Inside a tower, this part holds a vertical screw drive in line. Take the screw's axis and the deck as datum. Three blocks end on a plane 42 mm left of the axis, at heights 6, 90 and 128 mm; each has two M4 threads 9 mm either side of centre and a 4 mm dowel between them. The lowest block is fixed to the machine. The top one carries a 0.39 kg motor, up to 1.6 N m at the controller's limit of 4.9 A and 2.6 N m at the adapter's 8 A, and must lift straight out.

Two microswitches with M2 holes 9.5 mm apart sit 24.2 mm behind centre at heights 33 and 67, adjustable by 1 mm toward or away from centre. The cover is 120 mm from front to back inside, centred on the axis; its rear wall is screwed on 25 mm left of the axis at heights 25 and 115. A cable clip needs an M4 thread 34 mm behind centre at height 128. A stalled drive can push the middle block up with 510 N at the controller's limit, and with 835 N if that limit fails, until a resettable fuse trips. Make 25 a year.

One folded sheet can hold all three blocks and the cover, so I laser-cut 3 mm aluminium and fold it into a channel 119 mm wide and 140 mm high. The 30 mm flanges stiffen the web. The rear one lies against the cover's wall and carries its two clinch nuts; at the front 1 mm stays free.

The dowel openings differ on purpose. The lowest is a round hole, which fixes the position. The middle is an upright slot of 5.5 × 4.1 mm, so that block can settle on its bearing before it is tightened. The top slot is open upward, which lets the motor lift out with its dowel in place.

Short level slots let the switches be set by 1.2 mm each way. There is also a 96 × 20 mm window in the web. A stall puts 510 × 0.042 = 21 N m into the web at the middle block, and 835 × 0.042 = 35 N m if the controller's limit fails. I want the web proof-tested at 35 N m.

The part in build123d (millimetres):

```python
"""Upright. x points to the rear, y up and z right, toward the screw.

The origin lies at the deck's height on the web's outer face, 45 mm left of the screw's axis and 0.5 mm behind it.
"""

from build123d import *

CLEAR = {3: 3.4, 4: 4.5, 5: 5.5}  # clearance holes
DOWEL_D = 4
CLINCH_HOLE = 5.4
LEAD_CLIP_Y = 34
LEAD_CLIP_H = 128
TOWER_DEPTH, TOWER_T = 126, 3
TOWER_SCREW_X = 32
TOWER_SCREW_H = (25, 115)
SHEET_T, BEND_R = 3, 4
UPRIGHT_W, UPRIGHT_FLANGE, UPRIGHT_H, UPRIGHT_X = 119, 30, 140, 12
UPRIGHT_Y = TOWER_DEPTH / 2 - TOWER_T - UPRIGHT_W / 2  # its rear flange lies on the cover's rear wall
UPRIGHT_WINDOW, UPRIGHT_WINDOW_AT = (96, 20), (-30, 70)
WEB_SCREW_Y = 9
DOWEL_SLOT = (5.5, 4.1)
HOUSING_T = 12
THREAD_L = 72
NUT_FLANGE = (32, 4)
CARRIER_T = 16
CARRIER_NOSE_W = 20
BUFFER_L = 6
CARRIER_ENDS = (HOUSING_T + BUFFER_L + NUT_FLANGE[1] + CARRIER_T / 2, HOUSING_T + THREAD_L - BUFFER_L - CARRIER_T / 2)  # height of the middle of the carrier, which the screw moves, on its lower and its upper buffer
MOTOR_H = 132
MOTOR_PLATE_T = 8
LIMIT_HOLES = 9.5
LIMIT_PRESSED = 14.2  # the roller above the holes: it switches at 14.8 and bottoms at 14
LIMIT_Y, LIMIT_EARLY = CARRIER_NOSE_W / 2 + LIMIT_PRESSED, 3  # each trips so far before the carrier meets its buffer
LIMIT_SLOT = (4.4, 3)  # lets each switch be set 1.2 toward the screw's axis or away from it
LIMIT_H = (CARRIER_ENDS[0] + LIMIT_EARLY, CARRIER_ENDS[1] - LIMIT_EARLY)
WEB_ROWS_H = (HOUSING_T / 2, HOUSING_T * 1.5 + THREAD_L, MOTOR_H - MOTOR_PLATE_T / 2)


def on(origin, normal):
    """A place whose z points along the normal."""
    return Plane(origin=origin, z_dir=normal).location


def channel(width, flange, length):
    """A channel along y, its web on z = 0 and its flanges toward +z."""
    with BuildPart() as part:
        with BuildSketch(Plane.XZ) as section:
            Rectangle(width, flange, align=(Align.CENTER, Align.MIN))
            fillet(section.vertices().group_by(Axis.Y)[0], BEND_R + SHEET_T)
            with Locations((0, SHEET_T)):
                RectangleRounded(width - 2 * SHEET_T, 2 * flange, BEND_R, align=(Align.CENTER, Align.MIN), mode=Mode.SUBTRACT)
        extrude(amount=-length)
    return part.part


UPRIGHT_HOLES = [(k * WEB_SCREW_Y - UPRIGHT_Y, h) for h in WEB_ROWS_H for k in (-1, 1)]
UPRIGHT_DOWEL = (-UPRIGHT_Y, WEB_ROWS_H[0])
LIMIT_SCREWS = [(LIMIT_Y - UPRIGHT_Y, h + k * LIMIT_HOLES / 2) for h in LIMIT_H for k in (-1, 1)]
LEAD_CLIP_NUT = (LEAD_CLIP_Y - UPRIGHT_Y, LEAD_CLIP_H)
COVER_NUTS = [(UPRIGHT_W / 2, h, TOWER_SCREW_X - UPRIGHT_X) for h in TOWER_SCREW_H]
with BuildSketch() as web_openings:
    with Locations(UPRIGHT_WINDOW_AT):
        SlotOverall(*UPRIGHT_WINDOW, rotation=90)
    with Locations((-UPRIGHT_Y, WEB_ROWS_H[1])):
        SlotOverall(*DOWEL_SLOT, rotation=90)  # the bearing block settles on its bearing before it is screwed tight
    with Locations((-UPRIGHT_Y, UPRIGHT_H)):
        SlotCenterToCenter(2 * (UPRIGHT_H - WEB_ROWS_H[2]) + 1, DOWEL_SLOT[1], rotation=90)  # the motor lifts out with its plate
    with Locations(*UPRIGHT_HOLES):
        Circle(CLEAR[4] / 2)
    with Locations(*LIMIT_SCREWS):
        SlotOverall(*LIMIT_SLOT)

blank = channel(UPRIGHT_W, UPRIGHT_FLANGE, UPRIGHT_H)
with BuildPart() as upright:
    add(blank)
    extrude(web_openings.sketch, SHEET_T, mode=Mode.SUBTRACT)
    with Locations(UPRIGHT_DOWEL):
        Hole(DOWEL_D / 2)
    with Locations(LEAD_CLIP_NUT):
        Hole(CLINCH_HOLE / 2)
    with Locations(*[on(p, (1, 0, 0)) for p in COVER_NUTS]):
        Hole(CLINCH_HOLE / 2, SHEET_T)

result = upright.part
```
